- Link between shoulder and elbow of a painting robot, on one side of it. Datum: shoulder axis; x counts outward from the robot's middle plane, z toward the elbow.
- Shoulder output: 130 mm across, face at x = 136, twelve M10 threads; peak 1,029 N m.
- Elbow output: z = 630, 94 mm across, face at x = 152, sixteen M6 on 74 mm; peak 560 N m. Its 113 mm case reaches out to x = 146.
- The arm turns clear of both housings. Apart from its stop lugs, the shoulder's reaches out to x = 129 at a radius of up to 117 mm; the elbow's reaches x = 122 at 72 mm.
- Both reducers take grease through the middle of their outputs.
- Shoulder stops: pads at radius 130, x = 113 to 145, met flat at +122° and −97° with 40 kN.
- Elbow stops: the elbow's lugs, at x = 76 to 99, halt 14 mm before and 44 mm behind the arm's centreline, 100 mm below the elbow axis. An 18 mm pad goes under each.
- A 28 mm harness conduit must run along the arm, sheltered; a 54 mm hose conduit is held outside.
- The robot carries 60 kV spray guns, so a wire from the shoulder's housing earths the arm, by a ring terminal for M4.
- Every kilogram loads the shoulder. 300 a year.

The arm has to be light, stiff in twist and hollow for the harness. A cored A356 sand casting gives a closed box with 8 mm walls. At mid-length it measures about 120 × 95 mm. Taken as a plain box, even the full moment of a stop's blow, 40,000 × 0.13 = 5,200 N m, gives about 50 MPa there, so stiffness governs.

Both ends open outward into round recesses. They let a straight key reach the output screws, and the conduit enters at one and leaves at the other. Ribs 6 mm thick tie each bolt boss to the rim, nine below and seven above. They leave a gap toward the arm's middle for the conduit.

The twelve M10 screws share 1,029 N m at radii of 52 and 30 mm, some 1.9 kN of slip force each.

A lug 44 mm wide meets the shoulder's pads. A post 22 mm thick carries the elbow's pads, with a thicker wall behind it. Each boss has a plugged grease hole, and an O-ring groove seals it at the output. The lower boss also has the M4 thread for the earth wire, 45 mm behind the shoulder axis. Two outside pads take the hose conduit's saddle and a spare holder.

The model, in CadQuery:

```python
"""Upper arm. The origin is the brief's, but x runs the other way: the whole arm lies at negative x. The robot faces -y. J2 is the shoulder, J3 the elbow."""

import math
import cadquery as cq

UPPER_ARM = 630
DRAFT = 1.2  # on the walls of sand castings
STOCK = 3  # on machined faces of castings
LEAD = 0.5  # lead-in chamfers
DRILL_POINT = 0.3  # the length of a 118 degree point, as a share of the drill
GASKET = 1
CORD, GROOVE_W, GROOVE_H = 2, 2.5, 1.55  # O-rings are squeezed by 22% and fill 81% of a face groove
METRIC = {4: (0.7, 3.3, 4.5, 8), 5: (0.8, 4.2, 5.5, 10), 6: (1, 5, 6.6, 11), 10: (1.5, 8.5, 11, 18)}  # pitch, drill, clear, counterbore


class Screws:
    def __init__(self, plane, spots, m, grip, length, sunk=0, through=0):
        self.plane, self.spots, self.m = plane, spots, m
        self.grip, self.length, self.sunk, self.through = grip, length, sunk, through


class Hub:
    def __init__(self, z, r, face, cup_r, floor, boss_r, boss, ribs):
        self.z, self.r, self.face, self.cup_r = z, r, face, cup_r
        self.floor, self.boss_r, self.boss, self.ribs = floor, boss_r, boss, ribs


def at_x(x, y=0, z=0, way=1):
    return cq.Plane((x, y, z), xDir=(0, way, 0), normal=(way, 0, 0))


def shifted(plane, x=0, y=0, z=0):
    """A plane moved along its own axes."""
    return cq.Plane(plane.toWorldCoords((x, y, z)), xDir=plane.xDir, normal=plane.zDir)


def flipped(plane):
    return cq.Plane(plane.origin, xDir=plane.xDir * -1, normal=plane.zDir * -1)


def polar(r, angle, x=0, y=0):
    return x + r * math.cos(math.radians(angle)), y + r * math.sin(math.radians(angle))


def ring(pcd, count, start=0):
    return [polar(pcd / 2, start + 360 * k / count) for k in range(count)]


def slab(plane, outline, height, draft=0, edge=0):
    """A rounded rectangle (x0, x1, y0, y1, r) raised from a plane, with draft and a rounded top edge. A negative height goes the other way."""
    x0, x1, y0, y1, r = outline
    face = cq.Sketch().rect(x1 - x0, y1 - y0).vertices().fillet(r)
    block = cq.Workplane("XY", origin=((x0 + x1) / 2, (y0 + y1) / 2, 0)).placeSketch(face).extrude(height, taper=draft)
    if edge:
        block = block.faces(">Z" if height > 0 else "<Z").edges().fillet(edge)
    return block.val().moved(cq.Location(plane))


def round_body(plane, points):
    """A round body from the corners (r, z) of its half section."""
    body = cq.Workplane("XZ").polyline(points).close().revolve(360, (0, 0, 0), (0, 1, 0))
    return body.val().moved(cq.Location(plane))


def rod(plane, d, length):
    return cq.Workplane(plane).circle(d / 2).extrude(length)


def seat_cut(plane, d, depth):
    r = d / 2
    return round_body(plane, [(0, 0), (0, -depth), (r, -depth), (r, -LEAD), (r + LEAD, 0)])


def at_spots(screws, hole):
    """The same hole at every screw."""
    return cq.Compound.makeCompound([hole.moved(cq.Location(shifted(screws.plane, x, y))) for x, y in screws.spots])


def tapped(body, *sets):
    for s in sets:
        pitch, drill, _, _ = METRIC[s.m]
        if s.through:
            deep = s.through
            foot = [(0, -deep)]
        else:
            deep = math.ceil(s.length - s.grip + 1.5 * pitch)
            drill_depth = deep + 2 * pitch
            foot = [(drill / 2, -deep), (drill / 2, -drill_depth), (0, -drill_depth)]
        hole = round_body(cq.Plane.XY(), [(0, 0), (s.m / 2, 0), (s.m / 2, -deep), *foot])
        body = body.cut(at_spots(s, hole))
    return body


def cleared(body, *sets):
    for s in sets:
        _, _, clear, counterbore = METRIC[s.m]
        r, big, top = clear / 2, counterbore / 2, s.grip + s.sunk
        seat = [(r, s.grip), *([(big, s.grip), (big, top)] if s.sunk else [])]
        hole = round_body(cq.Plane.XY(), [(0, -GASKET), (r, -GASKET), *seat, (0, top)])
        body = body.cut(at_spots(s, hole))
    return body


J2_OUT_D, J2_BORE = 130, 32
J3_BODY_D, J3_OUT_D = 113, 94
PLUG_D, PLUG_PITCH, PLUG_L = 10, 1, 8  # DIN 908 and DIN 906, M10x1
EARTH_WASHER_W = 0.9
LUG_M, LUG_T = 4, 1.6


def lean(height):
    return height * math.tan(math.radians(DRAFT))


def grease_way(body, plane, run):
    """A drilled passage under a plug."""
    d = PLUG_D - PLUG_PITCH
    body = body.cut(rod(shifted(plane, z=1), PLUG_D, -PLUG_L - 3))
    return body.cut(round_body(plane, [(0, 0), (d / 2, 0), (d / 2, -run), (0, -run - DRILL_POINT * d)]))


def grooved(body, plane, bore):
    inner, outer = (bore + CORD - GROOVE_W) / 2, (bore + CORD + GROOVE_W) / 2
    return body.cut(round_body(plane, [(inner, 0), (inner, -GROOVE_H), (outer, -GROOVE_H), (outer, 0)]))


J2_SEAM = -130
ARM_LUG_HALF = 22
PAD_W, PAD_H, PAD_WEB, PAD_SPOTS = 32, 22, 2.5, [(-8, 0), (8, 0)]
ARM_PARTING, ARM_WALL = 176, 8
ARM_ROWS = [(20, 103, 158, 270), (60, 96, 160, 270), (120, 83, 162, 268), (200, 69, 164, 265), (300, 60, 165, 260),
            (400, 57, 161, 254), (480, 58, 152, 248), (560, 61, 141, 240), (622, 64, 132, 232)]
ARM_FULLNESS = (3.4, 6)  # outer side, inner side
LOW_SCOOP = [(-194, -130), (-203, -10), (-246, 112), (-280, 162), (-320, 162), (-320, -130)]  # x, z
TOP_SCOOP = [(-262, 488), (-228, 520), (-203, 590), (-179, 710), (-320, 710), (-320, 488)]
LOW_HUB = Hub(0, 112, J2_SEAM - 1, 100, -144, 66, -174, range(150, 391, 30))
TOP_HUB = Hub(UPPER_ARM, 69, -124, 60, -158, 46, -184, range(-30, 211, 40))
RIB_T = 6
ARM_LUG, ARM_LUG_END = (-ARM_LUG_HALF, ARM_LUG_HALF, 119, 141, 4), -119
ELBOW_STOP_R = 100
ELBOW_STOP_Y = (4, 26)
ELBOW_STOP, ELBOW_STOP_END = (ELBOW_STOP_Y[0] - 4, ELBOW_STOP_Y[1] + 4, UPPER_ARM - ELBOW_STOP_R - 17.5, UPPER_ARM - ELBOW_STOP_R + 17.5, 4), -78
ELBOW_STOP_BACKING = (-140, -162)  # the wall is twice as thick behind the stop
ELBOW_STOP_FACES = [cq.Plane((ELBOW_STOP_END - PAD_H / 2 - 1, y, UPPER_ARM - ELBOW_STOP_R), xDir=(0, 0, 1), normal=(0, way, 0)) for y, way in zip(ELBOW_STOP_Y, (-1, 1))]
J2_OUT_SEAT = (at_x(LOW_HUB.face), J2_OUT_D, 5)  # plane, diameter, depth
J3_SKIRT = (at_x(TOP_HUB.face, 0, UPPER_ARM), J3_BODY_D + 5, 24)
J3_OUT_SEAT = (at_x(TOP_HUB.face - 24, 0, UPPER_ARM), J3_OUT_D, 4)
J2_OUT_FACE, J3_OUT_FACE = (shifted(plane, z=-depth) for plane, _, depth in (J2_OUT_SEAT, J3_OUT_SEAT))
J2_OUT_SCREWS = Screws(flipped(J2_OUT_FACE), [polar(r, side + a) for side in (90, 270) for r, a in ((52, -36), (52, -12), (52, 12), (52, 36), (30, -22), (30, 22))], 10, 27, 45, sunk=11)
J3_OUT_SCREWS = Screws(flipped(J3_OUT_FACE), ring(74, 16), 6, 32, 45)
SADDLE_T = 1.5
SADDLE_HOLES = 80
SADDLE_TILT = 3.5
ARM_SADDLE = cq.Plane((-253, 0, 462), xDir=(0, 1, 0), normal=(-math.cos(math.radians(SADDLE_TILT)), 0, math.sin(math.radians(SADDLE_TILT))))
ARM_PADS = [(0, 100, 26), (284, 70, 30)]  # down the arm from the saddle, length, width
ARM_SADDLE_SCREWS = Screws(ARM_SADDLE, ring(SADDLE_HOLES, 2), 5, SADDLE_T, 10)
SPARE_THREADS = Screws(shifted(ARM_SADDLE, y=ARM_PADS[1][0]), ring(44, 2), 5, 0, 10, through=16)  # in the lower pad, for a second holder
ARM_BOND = Screws(at_x(LOW_HUB.boss, 45, way=-1), [(0, 0)], LUG_M, LUG_T + EARTH_WASHER_W, 8)
ELBOW_STOP_SCREWS = Screws(ELBOW_STOP_FACES[0], PAD_SPOTS, 4, PAD_WEB, 10, through=ELBOW_STOP_Y[1] - ELBOW_STOP_Y[0])


def arm_section(z, half, inner, outer, mid, slope):
    """The arm's outline across its length: widest on the plane mid, and leaning in from there by slope."""
    edges = []
    for high, power in zip((outer - mid, inner - mid), ARM_FULLNESS):
        draw, turns = slope * abs(high), [k * math.pi / 400 for k in range(401)]
        rise = [abs(math.sin(t)) ** (2 / power) if 0 < k < 400 else 0 for k, t in enumerate(turns)]
        fine = [cq.Vector(-mid - high * r, (half - draw * r) * math.copysign(abs(math.cos(t)) ** (2 / power), math.cos(t)), z) for t, r in zip(turns, rise)]
        run = [0]
        for a, b in zip(fine, fine[1:]):
            run.append(run[-1] + (b - a).Length)
        points = [fine[0]]
        for k in range(1, 16):
            s = run[-1] * k / 16
            i = sum(length <= s for length in run) - 1
            points.append(fine[i] + (fine[i + 1] - fine[i]) * ((s - run[i]) / (run[i + 1] - run[i])))
        points.append(fine[-1])
        ways = [cq.Vector(-way * high, -draw, 0).normalized() * (run[-1] / 16) for way in (1, -1)]
        edges.append(cq.Edge.makeSpline(points, tangents=ways, parameters=list(range(17)), scale=False))
    return cq.Wire.assembleEdges(edges)


def arm_loft(wall, mid):
    """A smooth body through the arm's rows, at even steps."""
    curves = [cq.Edge.makeSpline([cq.Vector(row[0], row[k], 0) for row in ARM_ROWS], parameters=[row[0] for row in ARM_ROWS]) for k in (1, 2, 3)]
    rows = [[curve.positionAt(k / 14) for curve in curves] for k in range(15)]
    return cq.Solid.makeLoft([arm_section(half.x, half.y - wall, inner.y + wall, outer.y - wall, mid, math.tan(math.radians(2))) for half, inner, outer in rows])


def arm_pad(down, length, width):
    outline = (-length / 2 - 3.5, length / 2 + 3.5, -width / 2 - 3.5, width / 2 + 3.5, 12)
    return slab(shifted(ARM_SADDLE, y=down, z=-40), outline, 40, 5, 2)


def at_pad_foot(edge):
    """Whether an edge is where a pad meets the arm: below the pad's rounded rim, above its buried base."""
    ends = [ARM_SADDLE.toLocalCoords(p).z for p in (edge.startPoint(), edge.endPoint())]
    return 150 < edge.Center().z < 490 and -40 < min(ends) and max(ends) < -2.5


def arm_skin():
    """The outside with both scoops still filled."""
    skin = cq.Workplane(obj=arm_loft(0, ARM_PARTING))
    for hub, reach in ((LOW_HUB, 100), (TOP_HUB, 66)):
        back = hub.face + STOCK + ARM_PARTING
        skin = skin.union(round_body(at_x(-ARM_PARTING, 0, hub.z), [(0, back), (hub.r - lean(back), back), (hub.r, 0), (hub.r - lean(reach), -reach), (0, -reach)]))
    skin = (
        skin.union(slab(at_x(-168), (-ARM_LUG_HALF - 0.5, ARM_LUG_HALF + 0.5, 95, 141.5, 4), 168 + LOW_HUB.face - 1, DRAFT))
        .union(slab(at_x(LOW_HUB.face - 3), ARM_LUG, ARM_LUG_END - LOW_HUB.face + 3, DRAFT))
        .union(slab(at_x(-152), ELBOW_STOP, 152 + ELBOW_STOP_END, DRAFT))
    )
    for pad in ARM_PADS:
        skin = skin.union(arm_pad(*pad))
    return skin.edges().filter(at_pad_foot).fillet(3)


def hub_spider(hub):
    """The bolt boss and the ribs that stand in a hub's cup."""
    spider = cq.Workplane().circle(hub.boss_r).extrude(hub.floor - hub.boss + STOCK + 2)
    rib = cq.Workplane().box(hub.cup_r, RIB_T, hub.floor - hub.boss, centered=(False, True, False)).translate((2, 0, 0))
    for angle in hub.ribs:
        spider = spider.union(rib.rotate((0, 0, 0), (0, 0, 1), angle))
    return spider.val().moved(cq.Location(at_x(hub.floor + 2, 0, hub.z, -1)))


def arm_room():
    y0, y1, z0, z1, r = ELBOW_STOP
    room = (
        cq.Workplane(obj=arm_loft(ARM_WALL, ARM_PARTING + 10))
        .cut(rod(at_x(TOP_HUB.floor + 1, 0, UPPER_ARM), 2 * TOP_HUB.r - 3, 50))
        .cut(arm_pad(*ARM_PADS[0]).moved(cq.Location(ARM_SADDLE.zDir * 20)))
        .cut(slab(at_x(ELBOW_STOP_BACKING[0]), (y0 - 12, y1 + 12, z0 - 12, z1 + 12, r + 12), ELBOW_STOP_BACKING[1] - ELBOW_STOP_BACKING[0], edge=6))
    )
    for hub, top in ((LOW_HUB, -274), (TOP_HUB, -240)):
        room = room.union(rod(at_x(top, 0, hub.z), 2 * hub.cup_r, hub.floor - top).faces(">X").edges().fillet(4))
    return room.cut(hub_spider(LOW_HUB)).cut(hub_spider(TOP_HUB))


arm = arm_skin()
for scoop in (LOW_SCOOP, TOP_SCOOP):
    arm = arm.cut(cq.Workplane("XZ").polyline(scoop).close().extrude(400, both=True))
arm = arm.cut(arm_room())
for hub in (LOW_HUB, TOP_HUB):
    arm = arm.cut(rod(at_x(hub.face, 0, hub.z), 2 * hub.r + 2, 2 * STOCK))
    arm = arm.cut(rod(at_x(hub.boss, 0, hub.z), 2 * hub.boss_r + 2, -2 * STOCK))
for seat in (J2_OUT_SEAT, J3_SKIRT, J3_OUT_SEAT):
    arm = arm.cut(seat_cut(*seat))
for face in ELBOW_STOP_FACES:
    arm = arm.cut(slab(face, (-PAD_W, PAD_W, -PAD_H / 2 - 6, PAD_H / 2 + 6, 6), 5))
arm = cleared(arm, J2_OUT_SCREWS, J3_OUT_SCREWS)
arm = tapped(arm, ARM_SADDLE_SCREWS, SPARE_THREADS, ELBOW_STOP_SCREWS, ARM_BOND)
for hub, screws in ((LOW_HUB, J2_OUT_SCREWS), (TOP_HUB, J3_OUT_SCREWS)):
    arm = grease_way(arm, at_x(hub.boss, 0, hub.z, -1), screws.grip + screws.sunk + 1)
for face in (J2_OUT_FACE, J3_OUT_FACE):
    arm = grooved(arm, face, J2_BORE + 6)

result = arm
```
